- Holds the outer bearing of a drive pinion, whose inner bearing sits in a steel web.
- Datum: the pinion's axis where it meets the web's gear-side face; u is horizontal, v up, and z away from the web.
- Pinion: 52.5 mm tip diameter, with teeth from z = 2.5 to 32.5 and 0.5 mm of float.
- Bearing: drawn cup, 42 mm outside and 12 mm wide, pressed in.
- The mating gear's centre is at u = 66.8, v = −14.2, with a tip radius of 48 mm. Beyond the teeth its hub has a radius of 35 mm.
- Room: an end wall at u = −41.2, a deck at v = 55, and a turning wheel at z = 47.5.
- Bearing load: 12.8 kN at the peak, either upwards within 10 degrees of v, or downwards at 34 degrees to v, leaning towards −u.
- The two bearings must be in line. The bracket must come off for service.
- Runs in gear grease.
- 600 a year.

Both bearings must share one axis, so the bracket's feet, dowel holes and bearing seat are milled in a single set-up. Two pressed 8 mm dowels fix its place on the web, and four M8 screws hold it down.

It is a bridge on two legs, cut from S355 flat bar. The legs are 34 mm high, which puts the bridge 1.5 mm beyond the teeth. They stand 60 mm apart inside and clear the pinion's tips by 3.75 mm. The bridge is 12 mm thick, the bearing's own width, and ends 1.5 mm before the wheel. It is 69 mm long and stops 1.2 mm from the end wall.

The load acts 40 mm from the web. Pointing down, it has 10.6 kN along v and 7.2 kN along u, and pulls the worst screw with 10.6 × 40 / 152 + 7.2 × 40 / 68 = 7.0 kN. The threads are 16 mm deep.

The part in build123d (millimetres):

```python
"""Pinion bracket."""

from math import hypot
from build123d import *

LEAD_IN = 0.8
CUP_D = 42
CUP_W = 12
CUP_SEAT_D = CUP_D - 0.03  # pressed in
BRIDGE_SPAN, BRACKET_H, LEG_SPAN, LEG_T, LEG_L, LEG_SCREW_PITCH = (-40, 29), 92, (-33, 17), 16, 34, 34
BRACKET_DOWEL_D = 8
BRACKET_DOWEL_SUNK = 15
DOWEL_FIT = 0.02
ON, UNDER = (Align.CENTER, Align.CENTER, Align.MIN), (Align.CENTER, Align.CENTER, Align.MAX)


def grid(centre, pitch):
    """The four corners of a hole pattern."""
    return [(centre[0] + u * pitch[0] / 2, centre[1] + v * pitch[1] / 2) for u in (1, -1) for v in (1, -1)]


BRACKET_SCREWS, BRACKET_DOWELS = grid((sum(LEG_SPAN) / 2, 0), (LEG_SCREW_PITCH, BRACKET_H - LEG_T)), [(sum(LEG_SPAN) / 2, s * (BRACKET_H - LEG_T) / 2) for s in (1, -1)]


def outline(points, plane=Plane.XY):
    """A face through these corners; a third number rounds that corner."""
    face = Face(Wire.make_polygon([p[:2] for p in points]))
    for x, y, r in (p for p in points if len(p) == 3):
        face = face.fillet_2d(r, [min(face.vertices(), key=lambda v: hypot(v.X - x, v.Y - y))])
    return plane * face


def turned(points):
    """The half section (radius, z) of a round piece."""
    return outline(points, Plane.XZ)


def tapped(d, pitch, thread, spare=4):
    """Half section (radius, depth) of a blind tapped hole, from its mouth to the drill's point."""
    core, drilled = (d - pitch) / 2, thread + spare * pitch
    return [(d / 2, 0), (d / 2, thread), (core, thread), (core, drilled), (0, drilled + 0.6 * core)]


def tapped_bore(at, along, d, pitch, thread, spare=4):
    """The room of a blind tapped hole that goes in at this point."""
    with BuildPart() as bore:
        revolve(turned([(0, 0), *tapped(d, pitch, thread, spare)]))
    return Plane(at, z_dir=along) * bore.part


BRACKET_THREAD, DOWEL_ROOM = 16, 3


def dowel_bore(at, along, d, depth):
    """The room of a blind reamed hole, with the drill's point."""
    with BuildPart() as bore:
        revolve(turned([(0, 0), (d / 2, 0), (d / 2, depth), (0, depth + 0.3 * d)]))
    return Plane(at, z_dir=along) * bore.part


with BuildPart() as bracket:
    with BuildSketch():
        with Locations(*BRACKET_DOWELS):
            Rectangle(LEG_SPAN[1] - LEG_SPAN[0], LEG_T)
    extrude(amount=LEG_L)
    with Locations((sum(BRIDGE_SPAN) / 2, 0, LEG_L)):
        Box(BRIDGE_SPAN[1] - BRIDGE_SPAN[0], BRACKET_H, CUP_W, align=ON)
    Hole(CUP_SEAT_D / 2)
    with Locations((0, 0, LEG_L + CUP_W)):
        Cone(CUP_SEAT_D / 2, CUP_SEAT_D / 2 + LEAD_IN, LEAD_IN, align=UNDER, mode=Mode.SUBTRACT)
    for at in BRACKET_SCREWS:
        add(tapped_bore(at, (0, 0, 1), 8, 1.25, BRACKET_THREAD), mode=Mode.SUBTRACT)
    for at in BRACKET_DOWELS:
        add(dowel_bore(at, (0, 0, 1), BRACKET_DOWEL_D - DOWEL_FIT, BRACKET_DOWEL_SUNK + DOWEL_ROOM), mode=Mode.SUBTRACT)

result = bracket.part
```
